The left elevon steers a tailless drone in pitch and roll, 25° each way.

Datum: the hinge axis, from the wing's inboard seam; x along the hinge, y aft, z up.
- A 2 mm carbon rod is the hinge. Wing lugs 5 mm wide hold it at x = 22, 180 and 314. Only the middle one may locate the elevon endwise.
- Brass bushes, 2.5 outside and 3 long, run on the rod.
- The wing's web stands at y = -3.2.
- Fixed faces close both ends, at x = 0 and 333. They lie along the flight direction, 19° off square to the hinge.
- The wing's skin passes 3 above the hinge and 10 (inboard) to 8 (outboard) below. Its trailing edge lies 36 to 31 aft.
- A pushrod's M2 ball link bolts on at x = 88, below the wing. The servo's arm is 16 long and swings 32° each way.

The hinge moment is 0.05 N m at 25 m/s. Build 60 a year, for outdoor use.

The servo's travel fixes the horn: 16 x sin 32° / sin 25° = 20 mm. At that lever 0.05 N m is 2.5 N in the rod, and 2.8 N at full throw, where the lever shrinks to 18 mm, so a 3 mm thick horn printed in one with the elevon is enough. Its eye takes the M2 bolt in a 2.05 mm hole.

PA12 powder printing gives a hollow body with 0.8 mm skins. It stands on end and is open at both ends for the powder.

The nose lies 2.2 mm ahead of the hinge, 1 mm from the web. Most of the depth is below the hinge and swings forward as the elevon goes down, so the lower nose is bevelled by 28°, more than the 25° of travel. Because the hinge is oblique to the end faces, the lower corners also swing sideways. The ends have a 1.2 mm gap and are undercut by 10° below the hinge.

The middle lug has 0.25 mm each side and the outer two 1.5 mm, so heat can lengthen the nylon freely. A bush sits in solid material beside each lug.

The model, in build123d:

```python
"""Elevon left, in the aircraft's frame: x along the span to the left, y aft, z up, from an origin under the middle of the lift rotors.
The brief's datum is the plane HINGE, which starts at (270, 80, 64.6)."""

import math
from functools import cache
from build123d import *

CHORD_Z = 60
ROOT_X = 232
PANEL_X = 270
TIP_X = 585
HALF_BODY = [
    (0, -415, 138, -180, 69, 44, 23, 0, 1.6),
    (30, -407, 138, -180, 67, 43, 21, 0, 1.6),
    (55, -388, 136, -178, 61, 41, 14, 0, 1.6),
    (80, -353, 129, -166, 51, 36, 5, 0, 2),
    (100, -306, 119, -146, 43, 30, 1.5, 0, 3.5),
    (120, -261, 111, -122, 35, 23, 0.5, 0, 6),
    (140, -227, 106, -102, 29, 17, 0.5, 0, 7),
    (165, -199, 103, -87, 25, 13, 0.5, 0, 7),
    (200, -171, 103, -78, 22.5, 10.5, 0.5, 0, 7),
    (ROOT_X, -153, 106, -74, 22, 10, 0.5, 0, 7),
]
WING = [HALF_BODY[-1], (TIP_X, 5, 220, 70, 17.5, 8, 0.5, 8, 7)]
WASHOUT_PIVOT = 0.7  # share of the chord
SKIN = 0.8
SLIDE = 0.25
HINGE_ROOT, HINGE_TIP, HINGE_Z = (PANEL_X, 80), (TIP_X, 187), 64.6
HINGE = Plane((*HINGE_ROOT, HINGE_Z), x_dir=(TIP_X - PANEL_X, HINGE_TIP[1] - HINGE_ROOT[1], 0), z_dir=(0, 0, 1))
ELEVON_NOSE = 2.2
END_GAP = 1.2
END_RELIEF = 10  # degrees, of the elevon's ends below its hinge
HINGE_D = 2
LUGS = (22, 180, 314)
LUG_W = 5
LUG_PLAY = (1.5, SLIDE, 1.5)  # each side: only the middle lug locates the elevon along its hinge
BUSH = (2.5, 2.05, 3)  # outside, bore, length; one in the elevon beside each lug
LINK_X = 88
HORN = 20
HORN_T = 3
LINK_HOLE = 2.05
CUT, CLIP = Mode.SUBTRACT, Mode.INTERSECT


def block(x=(-700, 700), y=(-500, 500), z=(-50, 200)):
    return Solid.make_box(x[1] - x[0], y[1] - y[0], z[1] - z[0], Plane((x[0], y[0], z[0])))


def pin(d, start, way):
    """A cylinder from start along the vector way."""
    return Solid.make_cylinder(d / 2, Vector(way).length, Plane(start, z_dir=way))


def through(rows, s):
    """The row at station s, on curves that pass through the given rows and never overshoot them."""
    def slope(i, c):
        near = rows[max(i - 1, 0):i + 2]
        rates = [(b[c] - a[c]) / (b[0] - a[0]) for a, b in zip(near, near[1:])]
        return 2 * rates[0] * rates[-1] / (rates[0] + rates[-1]) if rates[0] * rates[-1] > 0 else 0

    k = max(i for i in range(len(rows) - 1) if i == 0 or rows[i][0] <= s)
    a, b = rows[k], rows[k + 1]
    h = b[0] - a[0]
    t = (s - a[0]) / h
    return [(1 + 2 * t) * (1 - t) ** 2 * a[c] + t * (1 - t) ** 2 * h * slope(k, c) + t * t * (3 - 2 * t) * b[c] + t * t * (t - 1) * h * slope(k + 1, c)
            for c in range(1, len(a))]


def ordinate(row, y, side):
    """The aerofoil's upper (1) or lower (-1) side: an ellipse up to the crest, a cubic behind it.
    The underside stays full and then rises, which gives a tailless wing the reflex that trims it"""
    nose, tail, crest, height, depth, edge, washout, _ = row
    peak = height if side > 0 else depth
    if y < crest:
        z = peak * math.sqrt(max(1 - ((crest - y) / (crest - nose)) ** 2, 0))
    else:
        v = (y - crest) / (tail - crest)
        z = peak - (peak - edge) * (1.5 * v ** 2 - 0.5 * v ** 3 if side > 0 else v ** 3)
    return side * z + washout * ((y - nose) / (tail - nose) - WASHOUT_PIVOT)


def section(rows, s, wall=0):
    """The aerofoil at station s, in the YZ plane; with wall, the room inside it."""
    def spot(station, t):
        row = through(rows, station)
        y = row[0] + (row[1] - row[0]) * (1 - math.cos(t * math.pi / 2))
        return Vector(0, y, ordinate(row, y, 1 if t > 0 else -1))

    nose, tail, *_, solid = through(rows, s)
    last = math.acos(solid / (tail - nose)) * 2 / math.pi if wall else 1
    points = []
    for t in (last * k / 16 for k in range(-16, 17)):
        point = spot(s, t)
        if wall:
            along = (spot(s, t + 0.002) - spot(s, t - 0.002)).normalized()
            inward = Vector(0, along.Z, -along.Y)
            point += inward * wall * math.hypot(1, (spot(s + 0.5, t) - spot(s - 0.5, t)).dot(inward))
        points.append(point)
    return Wire([Edge.make_spline(points, parameters=list(range(33))), Edge.make_line(points[-1], points[0])])


@cache
def wing(wall=0):
    return Solid.make_loft([Pos(x, 0, CHORD_Z) * section(WING, x, wall) for x in (ROOT_X - 6, TIP_X + 6)], ruled=True)


def behind_nose(inset):
    """All that lies behind the elevon's nose, which is bevelled both ways to swing."""
    nose = -ELEVON_NOSE + inset
    with BuildPart() as prism:
        with BuildSketch(HINGE * Plane.YZ.offset(-20)):
            Polygon((nose + 3, 10), (nose, 1.3), (nose, -1.3), (nose + 7.4, -15), (60, -15), (60, 10), align=None)
        extrude(amount=400)
    return prism.part


def between_ends():
    """All that lies between the elevon's ends. On the swept hinge their lower corners swing sideways, so they are undercut"""
    root, tip, reach = PANEL_X + END_GAP, TIP_X - END_GAP, 20
    back = reach * math.tan(math.radians(END_RELIEF))
    with BuildPart() as prism:
        with BuildSketch(Plane.XZ), Locations((0, HINGE_Z)):
            Polygon((root, reach), (root, 0), (root + back, -reach), (tip - back, -reach), (tip, 0), (tip, reach), align=None)
        extrude(amount=-300)
    return prism.part


LUG_SLOTS = [(x - LUG_W / 2 - play, x + LUG_W / 2 + play) for x, play in zip(LUGS, LUG_PLAY)]


@cache
def make_elevon_left():
    horn_x = LINK_X - HORN_T / 2
    with BuildPart() as room:
        add(wing(SKIN))
        add(behind_nose(0.9), mode=CLIP)
        add([*(HINGE * block((x0 - BUSH[2] - 0.8, x1 + 1.5), (-5, 4.2), (-20, 20)) for x0, x1 in LUG_SLOTS),
             HINGE * block((horn_x - HORN_T / 2 - 0.5, horn_x + HORN_T / 2 + 0.5), (2, 20), (-20, 20))], mode=CUT)
    with BuildPart() as elevon:
        add(wing())
        add(between_ends(), mode=CLIP)
        add(behind_nose(0), mode=CLIP)
        with BuildSketch(HINGE * Plane.YZ.offset(horn_x)):  # the horn
            Polygon((6.5, -4), (19, -4), (2.8, -HORN - 1), (-3, -HORN + 0.5), align=None)
            with Locations((0, -HORN)):
                Circle(3.1)
                Circle(LINK_HOLE / 2, mode=CUT)
        extrude(amount=HORN_T / 2, both=True)
        add(room.part, mode=CUT)
        add([HINGE * pin(HINGE_D + SLIDE, (0, 0, 0), (350, 0, 0)),
             *(HINGE * block(slot, (-5, 3), (-20, 20)) for slot in LUG_SLOTS),
             *(HINGE * pin(BUSH[0] + 0.1, (x0 + 1, 0, 0), (-BUSH[2] - 1, 0, 0)) for x0, _ in LUG_SLOTS)], mode=CUT)
    return elevon.part


def spot(point):
    return [round(v, 4) for v in Vector(point)]


result = make_elevon_left()
```
